Design the upright shaft that joins a gear below to a propeller above on a small toy rotor. Heights are from its lower end.

The nylon gear is pressed on from 0 to 3.4 mm, in a moulded bore of 1.92 mm. Two sintered bushes with 2.00 mm bores guide the shaft from 3.6 to 5.6 mm and from 24.2 to 26.2 mm. It goes in from below with its gear already on. The propeller's hub starts at 26.4 mm and its 2 mm bore can stop on the shaft's end at 33 mm. A 1.2 mm screw crosses the hub at a height that you choose.

The propeller must sit at one angle only and be replaceable. Torque is up to 6.6 mN·m, speed up to 5,650 rpm, and the blades get knocked. It flies in damp grass. Six go into each aircraft, 300,000 a year.

Damp grass and running in bushes call for stainless steel, here 304. At this volume the shaft is cut from wire and pointed in a header, then knurled, cross-drilled and ground.

It is 33 mm long and 1.96 mm in diameter, 0.04 mm less than the bushes. Only the lowest 3.2 mm is larger, a 2 mm knurl that bites into the gear's bore. The knurl ends below the lower bush, so the rest passes up through both bushes from below.

At the top a flat 4 mm long lies 0.7 mm from the axis. It sets the propeller's angle and carries the torque, so the screw only has to hold the hub on.

The 1.25 mm cross hole leaves little steel beside it, about 0.35 mm on each side. I put it 1.4 mm from the tip, deep in the hub, where a knock on the blades hardly bends the shaft. Both ends have 0.2 mm chamfers to lead them in.

The part in build123d (millimetres):

```python
"""Rotor shaft."""

from build123d import *

HUB_SCREW = (1.2, 5, 0.95, 1.25)
SHAFT_D, SHAFT_Z, SHAFT_TOP, KNURL_D, KNURL_L = 1.96, -10, 23, 2, 3.2
FLAT_X, FLAT_L = 0.7, 4  # clocks the propeller and carries its torque
HUB_SCREW_Z = SHAFT_TOP - 1.4  # at the shaft's tip, where a knock on the hub hardly bends it
UP = (Align.CENTER, Align.CENTER, Align.MIN)

length = SHAFT_TOP - SHAFT_Z
with BuildPart() as shaft:
    Cylinder(SHAFT_D / 2, length, align=UP)
    Cylinder(KNURL_D / 2, KNURL_L, align=UP)  # knurled for the gear; the knurl is drawn plain
    chamfer([shaft.edges().sort_by(Axis.Z)[k] for k in (0, -1)], 0.2)
    with Locations((FLAT_X, 0, length)):
        Box(1, SHAFT_D, FLAT_L, align=(Align.MIN, Align.CENTER, Align.MAX), mode=Mode.SUBTRACT)
    with Locations(Location((0, 0, HUB_SCREW_Z - SHAFT_Z), (0, 90, 0))):
        Hole(HUB_SCREW[3] / 2)

result = shaft.part
```
